- This piston pushes the spool of an air valve 4 mm when pilot air arrives, and sets both ends of the spool's travel.
- Datum: the body's flat end face, with the spool's 7 mm bore opening in it.
- Outward from that face lies a plastic cylinder of 12.5 mm bore with its floor at 8.6 mm. Air enters through a shallow slot in the floor.
- The spool's end is level with the face at rest and 4 mm inside the bore when shifted. It has a 1.7 mm centre hole.
- Seal: a lip seal, 12.5 × 8.9 × 2 mm, lips toward the floor; air must reach the lips.
- Load: 7 bar, 86 N; up to 4 cycles a second, greased, −10 to 50 °C.
- Yearly need: 200,000.

Two stops and one push face fix the length. A 4 mm nose follows the spool into its bore until the flange meets the body. The rim behind it is 4.6 mm long, so the whole piston fills the 8.6 mm between face and floor at rest.

Acetal slides well on plastic and moulds cheaply. The rim is 12.25 mm across, leaving 0.25 mm of play, so the lip seal does the sealing. Its groove is 2.2 mm wide with an 8.9 mm root. The bead behind it stands only 0.6 mm high: enough to keep the seal on, low enough to let air at its lips.

The back is hollowed in two steps, to 1.8 mm from the nose's tip, which keeps walls near 1.5 mm. The nose still has about 19 mm², so 86 N makes less than 5 MPa.

The groove is turned after moulding, which keeps flash off the seal's seat. The gate goes on the nose, where the spool's centre hole clears its stub.

The model, in FreeCAD:

```python
"""Drive piston. x runs outward from the flange's front face, which lies on the body's end face when shifted and 4 mm outward of it at rest."""

import FreeCAD as App
import Part
from FreeCAD import Vector

STROKE = 4
PISTON_L = 4.6
DRIVE_BORE = 12.5
PISTON_PLAY = 0.25
LIP_H = 1.8
LIP_GROOVE = (1.4, 3.6)
LIP_BEAD = 0.6
DRIVE_NOSE = STROKE


def piston_rim(bore, stock):
    """A flange behind the U-cup, its seat, and a low bead that keeps it on and lets the air at its lips."""
    r, root, (heel, lip) = (bore - PISTON_PLAY) / 2, bore / 2 - LIP_H, LIP_GROOVE
    return [(0, r), (heel, r), (heel, root + stock), (lip, root + stock), (lip, root + LIP_BEAD), (lip + 0.5, root + LIP_BEAD), (PISTON_L, root + 0.1)]


stock = 0
profile = [(-DRIVE_NOSE, 0), (-DRIVE_NOSE, 2.7), (0, 2.8), *piston_rim(DRIVE_BORE, stock), (PISTON_L, 3), (1.6, 2.8), (1.6, 1.35), (-2.2, 1.2), (-2.2, 0)]

points = [Vector(x, y, 0) for x, y in profile]
face = Part.Face(Part.makePolygon(points + points[:1]))
result = face.revolve(Vector(0, 0, 0), Vector(1, 0, 0), 360)
Part.show(result)
```
